This is one finger of a grapple that lifts round timber, pipe and wreckage off concrete. Three fingers, 150 mm apart, make a jaw, and two jaws close on each other. The yearly need is 12.

With the jaw's pivot as datum, y pointing to the tips and x toward the other jaw:
- A cross tube of 70 mm diameter passes through at x 8, y 180 and drives the finger.
- A round bar of 32 mm diameter ties the three fingers at x −10, y 565.
- When shut, the jaws' middle plane lies at x 70.
- The tips must lie about 700 from the pivot.
- Pieces up to 400 mm across must be gripped from the slab.
- Closing force: up to 11.4 kN at the tips of one jaw, normally shared by its three fingers.
- The tips scrape on concrete.

A flat finger suits laser cutting from plate, because the whole curve comes free with the outline. I choose 20 mm wear plate of 400 HB, welded to the tube and bar with preheat and low-hydrogen wire.

The inner edge has a hollow of 150 mm radius, about 80 mm deep from the tip's line, so a log lies behind the tips and is lifted instead of squeezed out. A small tooth above the tip bites into wood. The tip ends in an 8 mm radius, 2 mm short of the middle plane.

The weakest section is 55 mm deep, 368 mm from the tip. With a third of the force, 3.8 kN × 0.368 m ÷ 10.1 cm³ gives 139 MPa. One finger taking all 11.4 kN would see over 400 MPa. In S355 it would yield, and the tie bar near the tips would have to spread the load. It can do so for the middle finger, but even a stiff bar leaves about five sixths on an outer one: 9.5 kN and 346 MPa, where 20 mm S355 yields at 345. Bare S355 tips would also wear fast on the concrete. The wear plate is much harder and yields at about 1000 MPa, nearly three times what the outer finger sees. The weakest section lies about 100 mm from the nearest weld, clear of the heat that softens such plate. A jam on a single tip remains to be tested.

Round the tube, 15 mm of steel is left for the weld.

CAD program (FreeCAD, mm):

```python
"""Tine. The origin is the jaw's pivot; x points away from the other jaw and y away from the tips, both opposite to the brief's."""

import math
import FreeCAD as App
import Part
from FreeCAD import Vector

WELD_GAP = 0.4  # a cut hole over the boss or tube that is welded into it
JAW_TUBE_AT = (-8, -180)
JAW_TUBE_D = 70
JAW_BAR_AT = (10, -565)
JAW_BAR_D = 32
TINE_T = 20  # wear plate of 400 HB
TINE = [(*JAW_TUBE_AT, 50), (-135, -350, -150), (-30, -500, -40), (-50, -560, 6), (-54, -622, -34), (-60, -692, 8), (-30, -585, 90), (-130, -380, 205)]


def polar(radius, angle):
    return Vector(radius * math.cos(math.radians(angle)), radius * math.sin(math.radians(angle)), 0)


def heading(v):
    return math.degrees(math.atan2(v.y, v.x))


def tangent(a, b):
    """The ends of the straight edge from circle a to circle b; a positive radius lies on its left."""
    span = Vector(b[0] - a[0], b[1] - a[1], 0)
    right = polar(1, heading(span) - math.degrees(math.asin((b[2] - a[2]) / span.Length)) - 90)
    return Vector(a[0], a[1], 0) + right * a[2], Vector(b[0], b[1], 0) + right * b[2]


def contour(circles):
    """Edges that run round the circles anticlockwise; a negative radius makes a hollow."""
    count, edges = len(circles), []
    lines = [tangent(circles[k], circles[(k + 1) % count]) for k in range(count)]
    for k, line in enumerate(lines):
        x, y, radius = circles[k]
        centre = Vector(x, y, 0)
        start = lines[k - 1][1]
        angle = heading(start - centre)
        turn = (heading(line[0] - centre) - angle) % math.copysign(360, radius)
        middle = centre + polar(abs(radius), angle + turn / 2)
        edges.append(Part.Arc(start, middle, line[0]).toShape())
        edges.append(Part.LineSegment(*line).toShape())
    return Part.Face(Part.Wire(edges))


def holes(d, points):
    """Cylinders that cut round holes through the plate."""
    return [Part.makeCylinder(d / 2, TINE_T + 2, Vector(x, y, -1)) for x, y in points]


part = contour(TINE).extrude(Vector(0, 0, TINE_T))
for hole in holes(JAW_TUBE_D + WELD_GAP, [JAW_TUBE_AT]) + holes(JAW_BAR_D + WELD_GAP, [JAW_BAR_AT]):
    part = part.cut(hole)

result = part
Part.show(result)
```
